This body guides a module's edge card between two rows of spring contacts, soldered to a board. x runs in from its front face, z up from the board.

- Card: 11.7 x 1.0, middle at z 3.2.
- Contacts: 19 a row at 0.6 pitch, the rows 0.3 apart sideways. Tips 0.24 wide must be held back with 0.17 N each. Their inner faces lie 0.81 from the card's middle at x 1.5, sloping away at 38° toward the front.
- Two welded carriers, 13.2 wide, 4.0 high and 2.4 long, enter from behind and stop at x 8.6. Their sides are notched 0.9 high at z 3.2, leaving 11.85 of width. Top and bottom each have a central barb, 1.4 wide and 0.4 high, with its rear face at x 10.1.
- Board holes: 1.25, at x 2.5, y ±3.7.
- Room: 14.0 wide, up to z 6.7.
- Reflow at 260 °C; 200,000 a year.

Reflow and the snap-in carriers settle the resin: PPS-GF40 melts at about 280 °C. The mould parts at the card's plane, with a front slide for the funnel and a rear slide for the hollow.

The slot is 11.8 x 1.15 with a 0.3 funnel. Behind it each tip has a 0.34 wide channel, 0.05 clear a side, and a sloping shelf that holds it back. The shelves begin beyond the slot's edges, so the card cannot strike a tip.

The carriers slide on two rails, 0.8 high, and butt on the side walls. Four V-shaped ribs stand 0.08 into them and crush, which takes out the play.

Slits free a 3.2 wide tongue in roof and floor, each with a window for a barb. The barb lifts it 0.35 once; over about 6.7 mm that strains the root 1.5·0.88·0.35/6.7² = 1%, which should be tested.

Two 1.2 posts enter the board, and standoffs lift the body by 0.3.

The part in FreeCAD (millimetres):

```python
"""Connector housing."""

import FreeCAD as App
import Part
from FreeCAD import Vector
from math import cos, radians, sin, tan

PORT_PITCH = 14.25
CARD_Z = 3.2
SLOT_W, SLOT_H, FUNNEL = 11.8, 1.15, 0.3  # for the microQSFP card, taken as 11.7 x 1.0
HOUSING_L, HOUSING_W, HOUSING_H = 11, 13.5, 5.8
FACE_T, DRAFT = 0.8, 0.5
CHAMBER_W, CHAMBER_R = 11.95, 0.3
COMB_END, CHANNEL_W, SHELF_END = 1.7, 0.34, 1.5  # each contact's tip lies in a channel of its own, on a sloping shelf
RAIL_H = 0.8  # each side wall runs on as a rail between the carriers
TONGUE_X, TONGUE_W, TONGUE_SLIT = 3.4, 3.2, 1
CRUSH_Y, CRUSH_L, CRUSH_W, CRUSH = 6.2, 0.8, 0.3, 0.08  # four V-shaped ribs centre and grip the carriers; their ridges crush, and spare the side walls
POST_X, POST_Y = 2.5, 3.7
POST_D, POST_L, STANDOFF_D = 1.2, 1, 1.8
CARRIER_X, CARRIER_PLAY = 8.6, 0.05
CARRIER_L = HOUSING_L - CARRIER_X
CARRIER_H = 2
SEAT_H = 2 * (CARRIER_H + CARRIER_PLAY)
BARB_X = CARRIER_X + 0.2
BARB_L = 1.3
BARB_W = 1.4
BARB_PLAY = 0.05
UPPER, LOWER = 1, -1
CONTACTS, CONTACT_PITCH = 19, 0.6
CONTACT_T = 0.3
CONTACT_R = 0.9
BEAM_ROOT = 0.3
BEAM = 5.5
BEAM_SLOPE = 6
FLARE = 38
ARCS = 2 * CONTACT_R + CONTACT_T  # the middle radii of two opposed bends
CREST_X = CARRIER_X - BEAM_ROOT - BEAM * cos(radians(BEAM_SLOPE)) - ARCS * sin(radians(BEAM_SLOPE))
CREST_Z = (CARRIER_H - CONTACT_T) / 2 - BEAM * sin(radians(BEAM_SLOPE)) - ARCS * (1 - cos(radians(BEAM_SLOPE)))  # from the card's middle

ORIGIN = Vector(0, 0, 0)
X_AXIS, Y_AXIS, Z_AXIS = Vector(1, 0, 0), Vector(0, 1, 0), Vector(0, 0, 1)


def row(count, pitch):
    return [(i - (count - 1) / 2) * pitch for i in range(count)]


def lanes(side):
    return [y + side * CONTACT_PITCH / 4 for y in row(CONTACTS, CONTACT_PITCH)]


def frustum(length, width, height, x_draft, y_draft):
    """A block centred on the XY plane's origin, whose sides lean inward as it rises."""
    x, y = length / 2, width / 2
    x_top = x - height * tan(radians(x_draft))
    y_top = y - height * tan(radians(y_draft))
    block = Part.makeWedge(-x, 0, -y, -y_top, -x_top, x, height, y, y_top, x_top)
    return block.rotated(ORIGIN, X_AXIS, 90)


def rails():
    """The two rails on which the carriers slide in."""
    bar = Part.makeBox(CARRIER_L, PORT_PITCH, RAIL_H, Vector(CARRIER_X, -PORT_PITCH / 2, CARD_Z - RAIL_H / 2))
    gap = Part.makeBox(CARRIER_L, CHAMBER_W, SEAT_H, Vector(CARRIER_X, -CHAMBER_W / 2, CARD_Z - SEAT_H / 2))
    return bar.cut(gap)


def shelf_z(x):
    """How far from the card's middle the flared tip of a contact lies at x."""
    return CREST_Z + (CREST_X - x - (CONTACT_R + CONTACT_T) * tan(radians(FLARE / 2))) * tan(radians(FLARE))


def comb(side):
    """The ribs between the tips of one row, and the shelves that hold the tips back from the card."""
    points = [(FACE_T, shelf_z(FACE_T)), (SHELF_END, shelf_z(SHELF_END)), (SHELF_END, 0), (COMB_END, 0), (COMB_END, SEAT_H), (FACE_T, SEAT_H)]
    outline = [Vector(x, -CHANNEL_W / 2, CARD_Z + side * z) for x, z in points]
    channel = Part.Face(Part.makePolygon(outline + outline[:1])).extrude(Vector(0, CHANNEL_W, 0))
    middle = CARD_Z + side * (SLOT_H + CARRIER_H) / 2
    ribs = Part.makeBox(
        COMB_END - FACE_T, HOUSING_W, CARRIER_H, Vector(FACE_T, -HOUSING_W / 2, middle - CARRIER_H / 2)
    )
    return ribs.cut([channel.translated(Vector(0, y, 0)) for y in lanes(side)])


def crush_rib(side):
    """A V-shaped rib on the seat's roof or floor, which runs out toward the rear as the carriers' lead-in."""
    left, right = Vector(0, -CRUSH_W / 2, 0), Vector(0, CRUSH_W / 2, 0)
    ridge = Vector(0, 0, -side * (CARRIER_PLAY + CRUSH))
    tip = Vector(CRUSH_L, 0, 0)
    triangles = [(left, right, ridge), (left, tip, right), (right, tip, ridge), (ridge, tip, left)]
    faces = [Part.Face(Part.makePolygon([a, b, c, a])) for a, b, c in triangles]
    rib = Part.makeSolid(Part.makeShell(faces))
    if rib.Volume < 0:
        rib.reverse()
    return rib


def beam_chamber():
    """The chamber of the beams, which narrows toward the housing's face, round corners included."""
    depth = CARRIER_X - FACE_T
    z, y = SEAT_H / 2 - CHAMBER_R, CHAMBER_W / 2 - CHAMBER_R
    corner = Part.makeCone(CHAMBER_R, CHAMBER_R - depth * tan(radians(DRAFT)), depth, ORIGIN, Z_AXIS, 90)
    parts = [frustum(2 * z, CHAMBER_W, depth, 0, DRAFT)]
    for angle, across, along in ((0, z, y), (90, -z, y), (180, -z, -y), (270, z, -y)):
        parts.append(corner.rotated(ORIGIN, Z_AXIS, angle).translated(Vector(across, along, 0)))
    chamber = frustum(SEAT_H, 2 * y, depth, DRAFT, 0).fuse(parts).removeSplitter()
    return chamber.rotated(ORIGIN, Y_AXIS, -90).translated(Vector(CARRIER_X, 0, CARD_Z))


def housing_core():
    """The hollow behind the housing's face: the chamber of the beams, and the seat in which the carriers butt on the side walls."""
    seat = Part.makeBox(CARRIER_L, PORT_PITCH, SEAT_H, Vector(CARRIER_X, -PORT_PITCH / 2, CARD_Z - SEAT_H / 2))
    core = beam_chamber().fuse(seat.cut(rails()))
    for side in (UPPER, LOWER):
        core = core.cut(comb(side))
        for y in (-CRUSH_Y, CRUSH_Y):
            core = core.cut(crush_rib(side).translated(Vector(CARRIER_X, y, CARD_Z + side * SEAT_H / 2)))
    return core


underside = CARD_Z - HOUSING_H / 2
upper_half = frustum(HOUSING_L, HOUSING_W, HOUSING_H / 2, DRAFT, DRAFT).translated(Vector(HOUSING_L / 2, 0, CARD_Z))
lower_half = upper_half.rotated(Vector(0, 0, CARD_Z), X_AXIS, 180)
housing = upper_half.fuse(lower_half).cut(housing_core())

slot = Part.makeBox(FACE_T, SLOT_W, SLOT_H, Vector(0, -SLOT_W / 2, CARD_Z - SLOT_H / 2))
funnel = frustum(SLOT_H + 2 * FUNNEL, SLOT_W + 2 * FUNNEL, FUNNEL, 45, 45)
funnel = funnel.rotated(ORIGIN, Y_AXIS, 90).translated(Vector(0, 0, CARD_Z))
housing = housing.cut(slot).cut(funnel)

# a tongue in roof and floor, with the window that catches a carrier's barb
slits = []
for y in row(2, TONGUE_W + TONGUE_SLIT):
    r = TONGUE_SLIT / 2
    start, end = Vector(TONGUE_X + r, y + r, 0), Vector(TONGUE_X + r, y - r, 0)
    arc = Part.Arc(start, Vector(TONGUE_X, y, 0), end).toShape()
    sides = Part.makePolygon(
        [end, Vector(TONGUE_X + HOUSING_L, y - r, 0), Vector(TONGUE_X + HOUSING_L, y + r, 0), start]
    )
    outline = Part.Wire([arc] + sides.Edges)
    slits.append(Part.Face(outline).extrude(Vector(0, 0, CARD_Z + HOUSING_H)))
window_l, window_w = BARB_L + 2 * BARB_PLAY, BARB_W + 4 * BARB_PLAY
window = Part.makeBox(
    window_l, window_w, CARD_Z + HOUSING_H, Vector(BARB_X + BARB_L / 2 - window_l / 2, -window_w / 2, 0)
)
housing = housing.cut(slits).cut(window)

chamfer = FUNNEL / 2
for y in (-POST_Y, POST_Y):
    standoff = Part.makeCylinder(STANDOFF_D / 2, underside, Vector(POST_X, y, 0))
    post = Part.makeCylinder(POST_D / 2, POST_L - chamfer, Vector(POST_X, y, chamfer - POST_L))
    post_end = Part.makeCone(POST_D / 2 - chamfer, POST_D / 2, chamfer, Vector(POST_X, y, -POST_L))
    housing = housing.fuse([standoff, post, post_end])

result = housing.removeSplitter()
Part.show(result)
```
